- Purpose: reinforces the underside of a gripper's soft silicone palm, so that it bends at two folds but doesn't stretch.
- Datum: centre of the palm's underside; x along the palm.
- The palm runs from x -21.5 to 21.5. Its flat underside widens from 17 mm through 30 mm in the middle to 38 mm; round flanks of 13.5 to 17 mm radius follow.
- The silicone wall is 1.5 mm thick. It must cover this part on both faces and at every edge, and hold it fast.
- Folds at x ±10, 16 degrees each. Stiff blocks lie above x -8.5 to 8.5, and beyond x ±11.5; the part should cradle them.
- Two clamping pads, 9 (x) x 6.5 mm, pass through at y ±6.5.
- Load: 12 N from the fingers, in any direction.
- Make 10 a year.

A part that bends freely and doesn't stretch is a cloth. This is PTFE-coated glass, 0.3 mm thick, cut flat in one sheet. Silicone doesn't stick to plain PTFE, so the grade is etched on both faces and primed after cutting.

The sheet is 42 mm long, 0.5 mm short of the palm at each end, and widens with the flat underside from 17.5 to 40 mm. One piece crosses both folds, so no seam lies on a hinge.

Three pairs of wings, 5, 10 and 5 mm wide, are curved over a warm form to 13 mm radius and run 50 degrees up the flanks. Each pair cradles one block. Between them the edge is bare, so the flanks can fold.

Rows of 2 mm holes at 4 mm pitch, at x ±10, ±14 and ±18, let the two silicone layers join through the cloth. More holes do the same in the wings. The openings for the pads are 0.5 mm larger all round, so silicone seals the cut edges there.

The part in build123d (millimetres):

```python
"""Palm fabric. The datum, the palm's underside, is at z = 54.5, and z points up into the palm. Wedges are the stiff blocks, gaps the folds between them."""

from functools import cache
from math import radians, tan
from build123d import *

LEAD = 0.5  # part of a pitch held back when the wings' holes are counted
SEAT_SCREW_Y = 6.5
SEAT_PAD = (9, 6.5)
PALM_ROWS = [(-21.5, 24, 15.5, 1.5), (-11, 25.5, 14, 2.5), (0, 28.5, 13.5, 3.5), (11, 32, 14.5, 3), (21.5, 36, 17, 2)]
PALM_Z = 54.5
PALM_END = PALM_ROWS[-1][0]
LAYER, FABRIC_T = 0.5, 0.3  # silicone past the cloth's ends and round the pads; the cloth's thickness
PALM_LAYER = 0.6  # thinner layers don't fill a mould of this size
PALM_SKIN = 2 * PALM_LAYER + FABRIC_T
PALM_HINGE_X = 10
PALM_KEY_X, PALM_KEY_D, PALM_KEY_PITCH = (PALM_HINGE_X, 14, 18), 2, 4  # rows of holes through which the skin's layers grip the cloth
WING_Y, WING_SKEW, WING_R, WING_WRAP = 14.4, 15, 13, 50  # the cloth's wings cradle the wedges: their root line at x = 0 and its angle; radius, wrap
WINGS, WING_KEYS = [(-16, 5), (1.5, 10), (18.5, 5)], (16, 34)  # place along the root line, width; angles of their keying holes
SIDES = (1, -1)


def palm_fabric_half(x):
    return WING_Y + x * tan(radians(WING_SKEW))


def palm_keys():
    """x, y of the keying holes in the palm's cloth."""
    counts = {s * x: int(2 * (palm_fabric_half(s * x) - PALM_KEY_D) / PALM_KEY_PITCH) + 1 for s in SIDES for x in PALM_KEY_X}
    return [(x, (k - (count - 1) / 2) * PALM_KEY_PITCH) for x, count in counts.items() for k in range(count)]


def wing_root(at):
    """On the cloth's underside, at a place along the far root line: x runs along this line, y outward."""
    return Pos(0, WING_Y, PALM_Z + PALM_LAYER) * Rot(0, 0, WING_SKEW) * Pos(at, 0, 0)


def wing_keys():
    """Place along the root line and angle of wrap of the keying holes in the wings."""
    counts = {at: int((wide - PALM_KEY_D) / PALM_KEY_PITCH - LEAD) + 1 for at, wide in WINGS}
    return [(at + (k - (count - 1) / 2) * PALM_KEY_PITCH, angle) for at, count in counts.items() for k in range(count) for angle in WING_KEYS]


def palm_cloth_outline():
    edge = [(x, palm_fabric_half(x)) for x in (LAYER - PALM_END, PALM_END - LAYER)]
    return [*[(x, -y) for x, y in edge], *reversed(edge)]


@cache
def palm_cloth():
    """The cloth without its holes: flat under the palm, with a pair of wings that run up the flanks at each wedge and leave the gaps free to fold."""
    axis = wing_root(0) * Pos(0, 0, WING_R + FABRIC_T)
    with BuildPart() as cloth:
        with BuildSketch(Plane(wing_root(0) * Rot(90, 0, 0))):
            for at, wide in WINGS:
                with Locations((at, FABRIC_T / 2)):
                    Rectangle(wide, FABRIC_T)
        revolve(axis=axis.x_axis, revolution_arc=WING_WRAP)
        mirror(about=Plane.XZ)
        with BuildSketch(Plane.XY.offset(PALM_Z + PALM_LAYER)):
            Polygon(*palm_cloth_outline(), align=None)
        extrude(amount=FABRIC_T)
    return cloth.part


def palm_cloth_holes():
    with BuildSketch() as holes:
        with Locations(*[(0, s * SEAT_SCREW_Y) for s in SIDES]):
            Rectangle(*(size + 2 * LAYER for size in SEAT_PAD))
        with Locations(*palm_keys()):
            Circle(PALM_KEY_D / 2)
    return holes.sketch


@cache
def make_palm_fabric():
    """One sheet of glass cloth from end to end of the palm and from flank to flank: the hinge of both gaps. Its middle is clamped at the two pads."""
    with BuildPart() as keys:
        with Locations(*[wing_root(at) * Pos(0, 0, WING_R + FABRIC_T) * Rot(angle, 0, 0) * Pos(0, 0, -WING_R) for at, angle in wing_keys()]):
            Cylinder(PALM_KEY_D / 2, PALM_SKIN)
        mirror(about=Plane.XZ)
    with BuildPart() as fabric:
        add(palm_cloth())
        add(keys.part, mode=Mode.SUBTRACT)
        with BuildSketch(Plane.XY.offset(PALM_Z)):
            add(palm_cloth_holes())
        extrude(amount=PALM_SKIN, mode=Mode.SUBTRACT)
    return fabric.part


result = make_palm_fabric()
```
